Two fingers turn this knob to lock or free the dose setting of a laboratory dispenser; half a turn must be enough. It runs on an acetal stud, 5 mm in diameter with a 1.25 mm pitch, that stands 10 mm out from the pointer's front face, and presses on that face around an opening of 5.4 x 6.1 mm, where toothed flanks push back with up to 45 N. Hands may be gloved and wet, the tightening torque is about 0.15 N m, and a year's supply is 15,000.

The knob rubs on the pointer at a mean radius of about 4 mm. With friction of about 0.2, each newton of clamp takes 0.2 N mm for the thread's slope, 0.5 N mm for its friction and 0.8 N mm for the face. At 0.15 N m the clamp is thus at best roughly 150 / 1.5 = 100 N, about twice the 45 N that pushes back. The pointer is PC like the knob, though, and dry PC rubs on PC at about 0.5: the face then takes 2 N mm and the clamp falls to roughly 150 / 2.7 = 56 N, which still holds, but with only a quarter to spare. The thread takes all 10 mm of the stud, which spreads even the 100 N over about 78 mm², or 1.3 MPa. The hole is 11.1 mm deep, so the stud doesn't bottom before the knob clamps.

The opening's corners lie 4.1 mm from the centre. A diameter of 9.4 mm covers them and leaves a bearing face all round. A length of 13.5 mm gives wet or gloved fingers room, and twelve flutes, up to 0.3 mm deep, stop them from slipping while about 1.6 mm of wall remains.

PC is stiff enough to hold the clamp. The knob is moulded with its thread on an unscrewing core; the flutes widen toward the outer end, so the cavity draws straight off.

The part in FreeCAD (millimetres):

```python
"""Knob."""

import math

import FreeCAD as App
import Part
from FreeCAD import Vector

STUD_D = 5
KNOB_D = 9.4
KNOB_H = 13.5
KNOB_FLUTES = 12


def turn(profile):
    """Revolves (radius, height) points about the z axis."""
    points = [Vector(r, 0, z) for r, z in profile]
    section = Part.Face(Part.makePolygon(points + points[:1]))
    return section.revolve(Vector(0, 0, 0), Vector(0, 0, 1), 360)


r, depth = KNOB_D / 2, KNOB_H - 2.4
knob = turn([(STUD_D / 2, 0), (r, 0), (r - 0.4, KNOB_H - 0.5), (r - 0.9, KNOB_H), (1.2, KNOB_H), (0.8, KNOB_H - 0.4), (0, KNOB_H - 0.4), (0, depth), (STUD_D / 2, depth)])

flute = Part.makeCone(1.2, 1.2 + KNOB_H * math.tan(math.radians(1.5)), KNOB_H, Vector(r + 0.9, 0, 0.8))
for i in range(KNOB_FLUTES):
    knob = knob.cut(flute.rotated(Vector(0, 0, 0), Vector(0, 0, 1), i * 360 / KNOB_FLUTES))

result = knob
Part.show(result)
```
